A 325 g battery pack lies in a bay under a floor robot and must not rattle, whether the robot drives over sills or is dropped in its carton. The pack touches the bay's roof, and 0.7 mm remains between its underside and the flat inner face of the hatch that closes the bay. The pack's underside is flat over 23 × 70 mm and rounded beyond that; the part fills this gap, stays on the hatch when a customer changes the battery, and is needed 50,000 times a year.

The gap varies with the tolerances of pack, bay and hatch, so the filler has to be springy: adhesive foam, die-cut from sheet. At 1 mm thick it would be squeezed by 0.3 mm, or 30%, at the nominal gap, which would hold the pack against the roof without bowing the hatch much.

That is too little for the tolerances. A sleeved pack in a moulded bay can vary the gap by ±0.5 mm, and at 1.2 mm such a pad would be 0.2 mm too thin, so the pack would rattle. The pad is therefore 2 mm thick, in soft open-cell polyurethane foam that gives about 3.5 kPa at 40% squeeze. It is squeezed by 65% at the nominal gap and still by 40% at 1.2 mm, where it presses with 0.0035 N/mm² × 1280 mm² = 4.5 N, more than the pack's weight of 3.2 N. At the smallest gap, 0.2 mm, the hatch bows by roughly 0.5 mm, which it can bear.

It measures 20 × 64 mm and so stays within the pack's flat underside, where the squeeze is even. Corners of 2 mm radius are less likely to lift than sharp ones. The adhesive side goes on the hatch, so the pad comes away with it.

CAD program (FreeCAD, mm):

```python
"""Battery pad. Its adhesive side lies at z = 0."""

import FreeCAD as App
import Part
from FreeCAD import Vector

BATTERY_PAD = (20, 64, 2)  # soft open-cell polyurethane foam, for a gap of 0.7 +- 0.5

pad = Part.makeBox(*BATTERY_PAD, Vector(-BATTERY_PAD[0] / 2, -BATTERY_PAD[1] / 2, 0))
corners = [e for e in pad.Edges if abs(e.Vertexes[0].Z - e.Vertexes[-1].Z) > 1]

result = pad.makeFillet(2, corners)
Part.show(result)
```
